One motor swings both arms of a toy tank through this wheel, which turns freely on a 3 mm steel shaft and drives a sliding nylon dog at each end; each dog lets go at no more than 77 N mm. Taking the wheel's middle as datum, the driving pinion (10 teeth, module 0.7, shift +0.35) lies 11.9 mm away and spans 4.5 to 10.2 mm to one side, and a flange closes each end at 8.3 mm. Each dog is 10.2 mm across with five equal lugs, 1.6 wide and 11.7 across; its back rests 4.7 mm from the middle and its inner floor at 6.2, and it must be able to move 0.6 mm inward against a spring 6.4 mm wide outside, 5.2 inside and 5.5 long as fitted. It runs greased; the need is 100,000 a year.

The wheel is a drum with a room at each end and teeth round one end only, where the pinion is. A centre distance of 11.9 mm gives 34 teeth in all, so it has 24, with a shift of -0.35.

With both dogs at their limit the teeth carry 2 x 77 / 8.4 = 18 N. The negative shift leaves a tooth 0.97 mm thick at its root, and the load at its tip acts about 1.45 mm above that. Over 3.6 mm of face the bending stress is 6 x 18 x 1.45 / (3.6 x 0.97²) = 46 MPa, against a yield of about 65 MPa for acetal. Sharp roots could double the stress there to 92 MPa and crack a tooth, so they have a radius of 0.2 mm: the handbook factor for such a root is about 1.24, which makes 1.24 x 46 = 57 MPa. The radius reaches 0.19 mm up the flanks and the pinion's tips stay 0.28 mm clear of the roots, so they don't touch it. Acetal also slides well on the steel shaft and the nylon dogs.

Each room is 10.6 mm wide with five grooves of 2.0 mm, so a dog has 0.2 mm of play all round. A 1.4 mm wall in the middle seats both springs. From it a 5 mm hub centres each spring and stops 1.0 mm short of the dog's floor, enough for the 0.6 mm stroke. The two hubs also make the bearing 10.4 mm long.

The ends stop 0.2 mm short of the flanges. Each half of the mould cores one room, so no slides are needed.

The part in CadQuery (millimetres):

```python
"""Clutch wheel. A drum that runs on the cross shaft, with a grooved room for a dog and its spring at each end."""

from math import acos, cos, hypot, pi, radians, sin, tan
import cadquery as cq

DRAFT = 1.0
PLAY = 0.2
SHAFT_RUN = 3.15
CLUTCH_WHEEL = (0.7, 24, -0.35)
BACKLASH = 0.15
CLUTCH_HALF = 8.3
CLUTCH_WEB = 1.4
CLUTCH_WHEEL_WIDE = 3.6
TOOTH_ROOT_R = 0.2
DOG_R = 5.1
DOG_FLOOR = 1.5
LUGS = 5
LUG_R = 5.85
LUG_WIDE = 1.6
RATCHET_HIGH = 0.6

DOG_FACE = CLUTCH_HALF - RATCHET_HIGH


def lean(z0, z1, draft=DRAFT):
    return abs(z1 - z0) * tan(radians(draft))


def turned(points):
    """A solid of revolution about Z from its (radius, height) points."""
    return cq.Workplane("XZ").polyline(points).close().revolve(360, (0, 0), (0, 1))


def teeth(gear):
    """The section of a 20 degree involute spur gear."""
    module, count, shift = gear
    pitch, angle = module * count / 2, radians(20)
    base, root, tip = pitch * cos(angle), pitch - module * (1.25 - shift), pitch + module * (1 + shift)
    thick = module * (pi / 2 + 2 * shift * tan(angle) - BACKLASH / 2)

    def flank(radius, turn, hand):
        pressure = acos(min(base / radius, 1))
        half = thick / 2 / pitch + tan(angle) - angle - tan(pressure) + pressure
        return radius * cos(turn + hand * half), radius * sin(turn + hand * half)

    middle = (base + tip) / 2
    section = cq.Workplane("XY").moveTo(*flank(root, 0, -1))
    for k in range(count):
        turn = 2 * pi * k / count
        if k:
            section = section.lineTo(*flank(root, turn, -1))
        section = (
            section.lineTo(*flank(base, turn, -1))
            .threePointArc(flank(middle, turn, -1), flank(tip, turn, -1))
            .lineTo(*flank(tip, turn, 1))
            .threePointArc(flank(middle, turn, 1), flank(base, turn, 1))
            .lineTo(*flank(root, turn, 1))
        )
    return section.close()


end, teeth_from = CLUTCH_HALF - PLAY, CLUTCH_HALF - PLAY - CLUTCH_WHEEL_WIDE
floor, boss_end = CLUTCH_WEB / 2, DOG_FACE - DOG_FLOOR - 1

wheel = teeth(CLUTCH_WHEEL).extrude(end - teeth_from).translate((0, 0, teeth_from))
# The teeth's roots are rounded, as sharp ones could double the stress there
root = CLUTCH_WHEEL[0] * (CLUTCH_WHEEL[1] / 2 - 1.25 + CLUTCH_WHEEL[2])
wheel = (
    wheel.edges("|Z")
    .filter(lambda edge: hypot(edge.Center().x, edge.Center().y) < root + 0.1)
    .fillet(TOOTH_ROOT_R)
)

drum_r = 14.5 / 2
wheel = wheel.union(
    turned([(0, -end), (drum_r - lean(teeth_from, -end), -end), (drum_r, teeth_from), (0, teeth_from)])
)

# The room for a dog, around the boss that carries the shaft
room = turned([
    (0, boss_end),
    (2.5 - lean(floor, boss_end), boss_end),
    (2.5, floor),
    (DOG_R + PLAY - lean(end, floor), floor),
    (DOG_R + PLAY, end),
    (0, end),
])

# Grooves for the dog's lugs
lug_in, lug_out = DOG_R - 1, LUG_R + PLAY
long, wide, inset = lug_out - lug_in, LUG_WIDE + 2 * PLAY, lean(end, floor)
groove_floor = cq.Sketch().rect(long - 2 * inset, wide - 2 * inset).vertices().fillet(max(0.4 - inset, 0.3))
groove_mouth = cq.Sketch().rect(long, wide).vertices().fillet(0.4)
groove = (
    cq.Workplane("XY", origin=((lug_in + lug_out) / 2, 0, floor))
    .placeSketch(groove_floor, groove_mouth.moved(cq.Location(cq.Vector(0, 0, end - floor))))
    .loft(ruled=True)
)
for k in range(LUGS):
    room = room.union(groove.rotate((0, 0, 0), (0, 0, 1), 360 * k / LUGS))

wheel = wheel.cut(room).cut(room.mirror("XY"))

# The bore, with a lead-in chamfer at each end
bore_r, lead = SHAFT_RUN / 2, 0.2
wheel = wheel.cut(
    turned([
        (0, -boss_end),
        (bore_r + lead, -boss_end),
        (bore_r, lead - boss_end),
        (bore_r, boss_end - lead),
        (bore_r + lead, boss_end),
        (0, boss_end),
    ])
)

result = wheel
```
